We need the foot that holds a small robot arm's waist servo above a 2 mm sheet deck. Take the foot's centre on the deck as datum, x forward. The deck offers round M3 holes at (-5, ±4) and (2.5, ±11), and fore-and-aft slots for M3 at (0, ±36), where 15 mm washers spread the load. The servo's holder has a flat upright back at x = 14.5, fixed by M3 screws at height 31, y ±7, and height 38, y 0. The arm puts up to 1.7 N m on the foot, forward or to either side, and its turning bracket sweeps to within 16.5 mm ahead of the datum. Build 500 a year.

The foot has to turn an upright bolting face into a flat base and resist tilting every way. A channel lying across the robot does both in one piece: 29 mm wide, 42 high and 90 long, in 2 mm 5052-H32. It is laser-cut, and because the channel is too deep for a normal punch, both walls are formed over a mandrel.

Its front wall lies at 14.5 mm, flush with the holder and 2 mm clear of the sweep. Between the bends the base is flat for 21 mm, enough for the 15 mm washers.

Tilting forward, it heels about the front of that flat, 15.5 mm from the rear screws. Even if those two took it all, 1.7 N m / 15.5 mm = 110 N is light work for M3. Sideways, the end screws stand 72 mm apart.

Both walls carry the 14 mm horn pattern at three places, so the holder can also be mounted off centre or facing back.

The model, in build123d:

```python
"""Pedestal. A channel along y that stands on z = 0."""

from math import cos, radians, sin
from build123d import *

T = 2                       # sheet; each bend has an inside radius of one thickness
M3_HOLE = 3.2
HUB_HOLE, HORN_CIRCLE = 8, 14
FOOT_Y = 36                 # slots for the pedestal's ends
FOOT_HOLES = [(-38, 4), (-45.5, 11)]                       # two rows of round holes locate it, on both sides
PEDESTAL_X, PEDESTAL_W, PEDESTAL_L, PEDESTAL_H, PEDESTAL_R = 43, 29, 90, 42, 6
PEDESTAL_CLUSTER_Y, PEDESTAL_CLUSTER_Z, PEDESTAL_HOLE_Y = 34, 31, 14.5
PEDESTAL_SCREWS = [(-x - PEDESTAL_X, y) for x, y in FOOT_HOLES]                 # FOOT_HOLES count x aft from the deck's middle; the foot's centre is PEDESTAL_X ahead of it


def polar(r, angle):
    return r * cos(radians(angle)), r * sin(radians(angle))


def both_sides(points):
    return [(x, s * y) for x, y in points for s in (1, -1)]


def cluster(angles=(0, 90, 180, 270), hub=HUB_HOLE):
    """The hole pattern of a 25-tooth servo horn, which the servo's holder shares: M3 on a 14 circle, round a plain hole."""
    with BuildSketch() as holes:
        Circle(hub / 2)
        with Locations(*[polar(HORN_CIRCLE / 2, a) for a in angles]):
            Circle(M3_HOLE / 2)
    return holes.sketch


def angle_section(a, b, t=T):
    """A right-angled bend with its outer corner at the origin and legs a along x, b along y."""
    with BuildSketch() as section:
        Polygon((0, 0), (a, 0), (a, t), (t, t), (t, b), (0, b), align=None)
        fillet(section.vertices().sort_by_distance((t, t, 0))[0], t)
        fillet(section.vertices().sort_by_distance((0, 0, 0))[0], 2 * t)
    return section.sketch


def channel_section(wide, high, t=T):
    """A channel that stands on its web at y = 0."""
    with BuildSketch() as section:
        add(Pos(-wide / 2, 0) * angle_section(wide / 2, high, t))
        mirror(about=Plane.YZ)
    return section.sketch


with BuildPart() as pedestal:
    extrude(Plane.XZ * channel_section(PEDESTAL_W, PEDESTAL_H), PEDESTAL_L / 2, both=True)
    fillet(pedestal.edges().filter_by(Axis.X).group_by(Axis.Z)[-1], PEDESTAL_R)
    with BuildSketch(Plane.YZ):
        with Locations((0, PEDESTAL_CLUSTER_Z)):
            with GridLocations(PEDESTAL_CLUSTER_Y, 0, 3, 1):
                add(cluster())
            with Locations((-PEDESTAL_HOLE_Y, HORN_CIRCLE / 2), (PEDESTAL_HOLE_Y, HORN_CIRCLE / 2)):
                Circle(M3_HOLE / 2)
    extrude(amount=PEDESTAL_W, both=True, mode=Mode.SUBTRACT)
    with BuildSketch():
        with GridLocations(0, 2 * FOOT_Y, 1, 2):
            Circle(HUB_HOLE / 2)
        with Locations(*both_sides(PEDESTAL_SCREWS)):
            Circle(M3_HOLE / 2)
    extrude(amount=T, mode=Mode.SUBTRACT)

result = pedestal.part
```
